Right half of a toy car's closed gearbox, which also carries the motor. Datum: rear axle and car's mid-plane; u rearward, v up, w left.

- Lid: meets it at w 0, with 2.5 mm locating holes at (u, v) = (−52.9, −9.9) and (13.4, 9.9). Tapping screws 2 × 13 come through at (−52.9, 9.9) and (13.4, −9.9), heads at w 8.
- Axle: 6 mm at u 0, with a thrust collar facing w −6.
- Pins, 2 mm: u −27.5, ending at w −7; u −15, ending at −5.5. Their gears end at w −6 and −2.5. The second pin brings 33 N when the car is pushed with 27 N at the tyres.
- Motor: axis u −40, face w −8, boss 6.2 mm, two M2 holes 17 mm apart along v, screws M2 × 3.
- Motor cover: two legs 12 mm wide on a 13.6 mm radius, cemented on.
- Body: deck bears on the gearbox's top at v 13.5, and is hollow over the axle; guides 16.2 mm apart; catch windows 5.6 mm wide, sills at v 2.2 (front, u −56.6) and −4 (rear, u 17.4).
- 50,000 yearly.

All shafts lie in one line, so a flat shell with a 1.3 mm wall holds them, and one core forms the seats of the pins and the axle. That keeps their centres true without adjustment. ABS suits the injection moulding and takes the cement for the motor cover.

Bosses end 0.2 mm short of the collar and the gears, as end float. The second pin sits about 2.8 mm deep, so 33 N gives 33 / (2 × 2.8) = 5.9 MPa. The axle runs in a 6.2 mm bore.

A 6.25 mm hole centres the motor by its boss. The screw heads sit in recesses that leave 1 mm of wall, so 2 mm of each M2 × 3 reaches the motor. Two curved walls outside take the cover's legs.

Dowels of 2.4 mm stand in two corners and are cored from behind. The other two have screw pilots. Half of a lug, 1.1 mm proud with a ramp above, stands at each end and clicks into the body's window.

The part in CadQuery (millimetres):

```python
"""Gear case."""

from math import radians, sqrt, tan
import cadquery as cq

UNIT_WALL = 1.3  # gearbox, switch, terminal block and panel
DRAFT = 1
RIB_DRAFT = 0.6
PLAY = 0.2  # running clearance of moulded bores
SHAFT_D = 6
CATCH_HALF = 2.5
CATCH_REACH = 1.1
CATCH_PLAY = 0.15
FRONT_SILL, REAR_SILL = 2.2, -4  # measured up from the axle
MODULE, LAST_MODULE = 0.5, 0.6  # the last stage is coarser and wider, since it takes the shock when the car is pushed: it bears 27 N at the tyres
PINION_TEETH, WHEEL_TEETH = 10, 40
FIRST_CENTRES, LAST_CENTRES = (m * (PINION_TEETH + WHEEL_TEETH) / 2 for m in (MODULE, LAST_MODULE))
SECOND_AT = -LAST_CENTRES
FIRST_AT = SECOND_AT - FIRST_CENTRES
MOTOR_AT = FIRST_AT - FIRST_CENTRES
FACE_WIDTH, WHEEL_GAP, GEAR_END, END_FLOAT = 3, 0.8, 6, 0.2
FIRST_WHEEL = (-GEAR_END, FACE_WIDTH - GEAR_END)
SECOND_WHEEL = (FIRST_WHEEL[1] + WHEEL_GAP, FIRST_WHEEL[1] + WHEEL_GAP + FACE_WIDTH)
PIN_D, PIN_LENGTH = 2, 14
PINS = [(FIRST_AT, 0), (SECOND_AT, 1.5)]  # place and middle: the second reaches further into the lid, which takes the last stage's load
PIN_SEAT_D = PIN_D + 0.03
CASE_HALF, CASE_FRONT, CASE_REAR, CASE_HEIGHT, CASE_CORNER, CASE_BULGE = 8, -56.5, 17, 13.5, 3.6, 14.7
CASE_BOSS_D, CASE_BEARING_D, CASE_BEARING_END, CASE_SHOULDER = 5.2, 9.2, 9.8, GEAR_END + END_FLOAT
CASE_SCREWS = [(CASE_FRONT + CASE_CORNER, CASE_HEIGHT - CASE_CORNER), (CASE_REAR - CASE_CORNER, CASE_CORNER - CASE_HEIGHT)]
CASE_DOWELS = [(u, -v) for u, v in CASE_SCREWS]
UNIT_PILOT_D, UNIT_SCREW_HOLE = 1.6, 2.3
MOTOR_BOSS_D = 6.2
MOTOR_HOLES = 17
MOTOR_PILOT_PLAY = 0.05  # the motor's boss locates it
MOTOR_SCREW_SEAT = 1  # leaves 2 mm of each M2 x 3 in the motor
COVER_R = 13.6
COVER_WALL = 1.1
COVER_LEG = 12
COVER_LAP = 3


def drafted(outline, z0, z1):
    """An outline at height z0, narrowing down to z1."""
    return outline.extrude(z0 - z1, taper=DRAFT).mirror("XY").translate((0, 0, z0))


def boss(points, d, z0, z1, draft=DRAFT):
    """Round bosses or holes, d across at z0 and narrowing toward z1."""
    height = abs(z1 - z0)
    start, way = cq.Vector(0, 0, z0), cq.Vector(0, 0, 1 if z1 > z0 else -1)
    if draft:
        solid = cq.Solid.makeCone(d / 2, d / 2 - height * tan(radians(draft)), height, start, way)
    else:
        solid = cq.Solid.makeCylinder(d / 2, height, start, way)
    return cq.Workplane("XY").pushPoints(points).eachpoint(lambda loc: solid.moved(loc))


def mouth(points, d, z, way=1, lead=0.4):
    """The lead-in of a socket that opens up (way 1) or down (-1) at height z."""
    return boss(points, d + 2 * lead + 0.2, z + way * 0.1, z - way * (lead + 0.1), 45)


SECOND_GEAR_BOTTOM = SECOND_WHEEL[0] - 0.3
FIRST_BOSS_D, SECOND_BOSS_D = 4.6, 3.8


def case_outline(inset):
    front, rear, height = CASE_FRONT + inset, CASE_REAR - inset, CASE_HEIGHT - inset
    r, bulge = CASE_CORNER - inset, CASE_BULGE - inset
    x = sqrt(bulge**2 - height**2)  # where the bulge leaves the long sides
    return (
        cq.Workplane("XY")
        .moveTo(-x, -height)
        .threePointArc((0, -bulge), (x, -height))
        .lineTo(rear - r, -height)
        .tangentArcPoint((rear, r - height), relative=False)
        .lineTo(rear, height - r)
        .tangentArcPoint((rear - r, height), relative=False)
        .lineTo(x, height)
        .threePointArc((0, bulge), (-x, height))
        .lineTo(front + r, height)
        .tangentArcPoint((front, height - r), relative=False)
        .lineTo(front, r - height)
        .tangentArcPoint((front + r, -height), relative=False)
        .close()
    )


def catch_lug(end, sill):
    """A ledge on an end of the case, with its ramp above."""
    out, under = (1 if end > 0 else -1), sill + CATCH_PLAY
    tip, root = end + out * CATCH_REACH, end - out * 0.4
    points = [(tip, under), (root, under), (root, under + 3.4), (tip, under + 0.4)]
    return cq.Workplane("XY").polyline(points[::-out]).close()


# The half shell below the seam at z = 0, with its two catch lugs, corner bosses, bearing and the bosses that end at the two gears
floor = UNIT_WALL - CASE_HALF
inner = floor - 0.5
first_end, second_end = -GEAR_END - END_FLOAT, SECOND_GEAR_BOTTOM - END_FLOAT
axle = [(0, 0)]
case = (
    drafted(case_outline(0), 0, -CASE_HALF)
    .union(drafted(catch_lug(CASE_FRONT, FRONT_SILL), 0, -CATCH_HALF))
    .union(drafted(catch_lug(CASE_REAR, REAR_SILL), 0, -CATCH_HALF))
    .cut(drafted(case_outline(UNIT_WALL), 0.1, floor))
    .union(boss(CASE_SCREWS + CASE_DOWELS, CASE_BOSS_D + 0.3, inner, 0))
    .union(boss(axle, CASE_BEARING_D, inner, -CASE_SHOULDER, 0))
    .union(boss(axle, CASE_BEARING_D, inner, -CASE_BEARING_END))
    .union(boss([(FIRST_AT, 0)], FIRST_BOSS_D, inner, first_end))
    .union(boss([(SECOND_AT, 0)], SECOND_BOSS_D + 0.1, inner, second_end))
    .cut(boss(axle, SHAFT_D + PLAY, -12, 12, 0))
    .cut(mouth(axle, SHAFT_D + PLAY, -CASE_SHOULDER, 1, 0.25))
)
for (u, middle), end in zip(PINS, (first_end, second_end)):
    case = case.cut(boss([(u, 0)], PIN_SEAT_D, 0, middle - (PIN_LENGTH / 2 + END_FLOAT), 0))
    case = case.cut(mouth([(u, 0)], PIN_SEAT_D, end, 1, 0.2))

motor = [(MOTOR_AT, 0)]
cradle = (
    boss(motor, 2 * (COVER_R + COVER_WALL + 0.1), -CASE_HALF + 0.5, -CASE_HALF - COVER_LAP)
    .cut(boss(motor, 2 * COVER_R + 0.1, -CASE_HALF + 1, -CASE_HALF - COVER_LAP - 1, 0))
    .intersect(cq.Workplane("XY").box(40, COVER_LEG, 15).translate((MOTOR_AT, 0, -7.5)))
)
case = case.union(cradle)  # the motor cover's legs are cemented into it

# Dowels with a lead-in, cored from below, and the screws' pilot holes
case = (
    case.union(boss(CASE_DOWELS, 2.4, 0, 2.1, 0))
    .union(boss(CASE_DOWELS, 2.4, 2.1, 2.5, 40))
    .cut(boss(CASE_DOWELS, 2.2, -CASE_HALF - 0.1, -1.4))
    .cut(boss(CASE_SCREWS, UNIT_PILOT_D + 0.05, 0.1, -CASE_HALF + UNIT_WALL, RIB_DRAFT))
)

# The face of a type 300 motor: its boss and two M2 holes
pilot = MOTOR_BOSS_D + MOTOR_PILOT_PLAY
motor_screws = [(MOTOR_AT, s * MOTOR_HOLES / 2) for s in (-1, 1)]
case = (
    case.cut(boss(motor, pilot, -CASE_HALF - 1, -5, 0))
    .cut(mouth(motor, pilot, -CASE_HALF, -1, 0.3))
    .cut(boss(motor_screws, UNIT_SCREW_HOLE, -CASE_HALF - 1, -5, 0))
    .cut(boss(motor_screws, 4.6, MOTOR_SCREW_SEAT - CASE_HALF, -5, 0))
)

result = case
```
